- Takes torque from an actuator's worm wheel to the valve below. Heights are from the worm's axis.
- Valve coupling: 17 mm square, from −49.5 to −34 mm.
- O-ring 32 × 2 mm at −46 mm, in a 35.2 mm housing bore. It must not be dragged through the bush.
- Lower bush: 35 mm bore, −42 to −30 mm.
- Worm wheel: 20 mm bore, −28.5 to 16 mm, with a 6 × 6 × 36 mm key.
- Upper bush: 12 mm bore, lower face at 27 mm; washers above it end at 35.5 mm.
- Four switch cams of 12 mm bore, from 38 to 64 mm; a dial at 78 mm, held by an M4 screw.
- Load: 140 N m, an estimated 235 N m at a stall.
- Greased inside; the lower end meets damp at −20 to 50 °C.
- 3,000 a year.

Every step gets smaller towards the top. The shaft can then enter the housing from below, O-ring last, while wheel, washers, cams and dial drop on from above.

The foot is 35 mm because of the socket. A 17 mm square is 24 mm across its corners, which leaves 4 mm of wall under the O-ring's groove. That groove is 32 mm in diameter and squeezes the 2 mm ring to 1.6. The square is broached 16 mm deep, over a round pilot that goes 2 mm deeper for the chips.

The keyed part is the weakest in torsion. Taken as the 16.5 mm round that the keyway leaves, it sees 16 × 235,000 / (π × 16.5³) = 266 MPa at a stall. S355 would yield at about 205, so I use 42CrMo4, turned from quenched and tempered bar and zinc plated against damp. In that state it holds to at least 650 / √3 = 375 MPa; soft-annealed, it could yield at about 240.

One circlip holds the wheel on the foot's shoulder. Another, with the shoulder under the upper bush, keeps the shaft from moving up or down.

The part in OpenSCAD (millimetres):

```openscad
// Output shaft.

$fn = 96;
eps = 0.01;

PITCH = 0.7;  // M4
THREAD = 8.5;  // depth
BUSH_WALL = 1;
SQUARE = 17;
SQUARE_DEEP = 16;
SQUARE_PILOT = [SQUARE + 0.5, SQUARE_DEEP + 2];  // diameter, depth
PAD_Z = -50;
DIAL_Z = 78;
SECTOR_LOW = -28.5;
SECTOR_HIGH = 16;
FOOT_D = 35;
SEAT_D = 20;
SPINDLE_D = 12;
RUN = 0.04;
ORING_Z = -46;
ORING_GROOVE = [32, 2.65];
KEY_W = 6;
KEY_L = 36;
KEY_Z = -4;
KEY_SHAFT = 3.5;
SEAT_GROOVE = [19, 1.3];  // DIN 471 for 20
UPPER_GROOVE = [11.5, 1.1];  // DIN 471 for 12
DECK_Z = 28;
DECK_T = 5;
DECK_TOP = DECK_Z + DECK_T;
// bore, outside, thickness: they lead the wheel's downward thrust into the deck
DECK_WASHER = [14.2, 26, 1.5];
CLIP_WASHER = [SPINDLE_D, 18, 1];
SHAFT_END = PAD_Z + 0.5;
SHOULDER_Z = DECK_Z - BUSH_WALL - 0.1;
CLIP_Z = DECK_TOP + DECK_WASHER[2] + CLIP_WASHER[2] - 0.1;

foot = FOOT_D - RUN;
seat = SEAT_D - RUN;
spindle = SPINDLE_D - RUN;
end = SHAFT_END;
shoulder = SHOULDER_Z;

// The four corners of a groove (diameter, width) that starts at z on a shaft of d.
function groove(z, size, d) = [
    [d / 2, z],
    [size[0] / 2, z],
    [size[0] / 2, z + size[1]],
    [d / 2, z + size[1]]
];

// A hole that goes down from the origin.
module hole(d, depth) {
    translate([0, 0, -depth])
        cylinder(d = d, h = depth + eps);
}

// Blind thread, drilled two pitches deeper.
module tapped(m, pitch, depth) {
    hole(m, depth);
    hole(m - pitch, depth + 2 * pitch);
}

module slot(length, width) {
    hull()
        for (side = [-1, 1])
            translate([0, side * (length - width) / 2])
                circle(d = width);
}

module blank() {
    rotate_extrude()
        polygon([
            [0, end],
            [foot / 2 - 0.5, end],
            [foot / 2, end + 0.5],
            each groove(ORING_Z - ORING_GROOVE[1] / 2, ORING_GROOVE, foot),
            [foot / 2, SECTOR_LOW - 1],
            [foot / 2 - 0.5, SECTOR_LOW],
            [seat / 2, SECTOR_LOW],
            each groove(SECTOR_HIGH, SEAT_GROOVE, seat),
            [seat / 2, shoulder - 0.5],
            [seat / 2 - 0.5, shoulder],
            [spindle / 2, shoulder],
            each groove(CLIP_Z, UPPER_GROOVE, spindle),
            [spindle / 2, DIAL_Z - 0.5],
            [spindle / 2 - 0.5, DIAL_Z],
            [0, DIAL_Z]
        ]);
}

difference() {
    blank();

    // square socket and its pilot
    translate([0, 0, end - eps]) {
        cylinder(d = SQUARE_PILOT[0], h = SQUARE_PILOT[1] + eps);
        translate([-SQUARE / 2, -SQUARE / 2, 0])
            cube([SQUARE, SQUARE, SQUARE_DEEP + eps]);
    }

    // keyway
    translate([SEAT_D / 2 - KEY_SHAFT, 0, KEY_Z])
        rotate([90, 0, 90])
            linear_extrude(KEY_SHAFT + eps)
                slot(KEY_L, KEY_W);

    // dial thread
    translate([0, 0, DIAL_Z])
        tapped(4, PITCH, THREAD);
}
```
